This cover closes a diaphragm valve for nitrogen at up to 10 bar and carries the solenoid's core tube. 1,500 are needed a year. Heights are from its joint face.

- Valve body: flange 50 mm wide, four M6 screws on a 39 mm square.
- Diaphragm: 46 mm across, rim 1.0 thick, to be clamped to 0.8. Its fold rises 2.5 mm, out to 35 mm diameter.
- Cup on the diaphragm: flange 27 mm across, top at 2.3; stop ring 19 mm across, top at 4.0. It lifts 2.5 mm and must then be stopped.
- Diaphragm spring: 14.5 mm outside, upper end at 11.0.
- Core: 11 mm, sliding through the middle.
- Core tube: 12.7 outside, 11.3 bore, lower end at 12.5, joined gas-tight.
- Coil washer: 13 mm bore, standing at 17.1; nothing may stand above that round the tube.
- Coil: outside 29 mm diameter it comes down to 15.5.

The dome, flange and boss would waste much bar, and at 1,500 a year a wax tool is justified. So the bonnet is investment cast in 316 and machined only on the joint face, on top of the boss and inside. A pad 17 mm wide on one side takes the gate.

From the joint face, a recess 46.4 mm across and 0.8 deep sets the rim's squeeze at 20%. The chamber narrows from 35 to 26 mm and ends at 6.5, where the cup's ring lands after 2.5 mm of lift. A 15.5 mm pocket, up to 11.0, seats the spring.

The core tube stands in a 12.7 mm bore, 3.4 deep. It is welded at the top, in a recess 1.2 deep, so that the bead stays below the washer. The 24 mm boss carries the washer at 17.1, while the dome stops at 15.8 within 28 mm, inside the coil's recess.

At 10 bar on the diaphragm's full 46 mm, the gas lifts the cover with 1.66 kN, or 415 N a screw.

CAD program (build123d, mm):

```python
"""Valve bonnet."""

from build123d import *

FLANGE_W = 50
EAR_R = 7
BOLT_PITCH = 39
GALLERY_D = 35
BONNET_T, DOME_D, DOME_H, PAD_W, PAD_REACH, PAD_H = 4, 40, 15.8, 17, 31.5, 14.5
MEMBRANE_D = 46
RIM_GAP = 0.8
HOLDER_D = 27
CUP_TOP = 4
POCKET_D = 15.5
POCKET_Z = 11
LIFT = 2.5
TUBE_D = 12.7
TUBE_BORE = 11.3
TUBE_Z = 12.5
TUBE_BOSS_D = 24
WELD_ROOM_D = 17.5
WELD_ROOM_DEPTH = 1.2
COIL_Z = 16.5
SKIN = 2
WASHER_Z = COIL_Z + SKIN - 1.4
CUT = Mode.SUBTRACT


def turned(*outline, mode=Mode.ADD, on=Plane.XY):
    """Revolves an outline of (diameter, height) about the plane's normal."""
    with BuildSketch(Plane(on.origin, on.x_dir, -on.y_dir)) as section:
        Polygon(*[(d / 2, z) for d, z in outline], align=None)
    revolve(section.sketch, Axis(on.origin, on.z_dir), mode=mode)


def rod(d, low, high, mode=Mode.ADD, on=Plane.XY):
    turned((0, low), (d, low), (d, high), (0, high), mode=mode, on=on)


def rims(d, *heights):
    """The round edges of that diameter at those heights."""
    circles = edges().filter_by(GeomType.CIRCLE)
    return [e for e in circles if abs(2 * e.radius - d) < 1e-3 and any(abs(e.arc_center.Z - z) < 1e-3 for z in heights)]


def level(z, at=(0, 0), up=1):
    return Plane((*at, z), x_dir=(1, 0, 0), z_dir=(0, 0, up))


def flange_outline():
    with BuildSketch() as s:
        Rectangle(FLANGE_W, BOLT_PITCH)
        Rectangle(BOLT_PITCH, FLANGE_W)
        with GridLocations(BOLT_PITCH, BOLT_PITCH, 2, 2):
            Circle(EAR_R)
        fillet([v for v in s.vertices() if abs(max(abs(v.X), abs(v.Y)) - FLANGE_W / 2) < 1e-3], EAR_R)
    return s.sketch


def valve_bonnet_casting(stock=0):
    with BuildPart() as p:
        with BuildSketch(level(-stock)):
            add(flange_outline())
        extrude(amount=BONNET_T + stock)
        turned((0, 0), (DOME_D, 0), (DOME_D, 7), (DOME_D - 12, DOME_H - 1), (DOME_D - 12, DOME_H), (0, DOME_H))
        rod(TUBE_BOSS_D, DOME_H, WASHER_Z + stock)
        fillet(rims(TUBE_BOSS_D, DOME_H), 0.6)
        fillet(rims(DOME_D, 7), 4)
        fillet(rims(DOME_D, BONNET_T), 1)
        with BuildPart():  # the pad that the casting is gated on
            with Locations((0, 0, -stock)):
                Box(PAD_W, PAD_REACH, PAD_H + stock, align=(Align.CENTER, Align.MAX, Align.MIN))
            fillet(edges().group_by(Axis.Z)[-1].filter_by(Axis.Y), 1)
        with GridLocations(BOLT_PITCH, BOLT_PITCH, 2, 2):
            Hole(6.6 / 2)
    return p.part


with BuildPart() as p:
    add(valve_bonnet_casting())
    rod(MEMBRANE_D + 0.4, 0, RIM_GAP, CUT)
    turned((0, 0), (GALLERY_D, 0), (GALLERY_D, 3.5), (HOLDER_D - 1, CUP_TOP + LIFT), (0, CUP_TOP + LIFT), mode=CUT)
    rod(POCKET_D, 0, POCKET_Z, CUT)
    rod(TUBE_BORE + 0.2, 0, TUBE_Z, CUT)
    rod(TUBE_D, TUBE_Z, WASHER_Z, CUT)
    turned((0, 0), (WELD_ROOM_D + 2 * WELD_ROOM_DEPTH, 0), (WELD_ROOM_D, -WELD_ROOM_DEPTH), (0, -WELD_ROOM_DEPTH), mode=CUT, on=level(WASHER_Z))

result = p.part
```
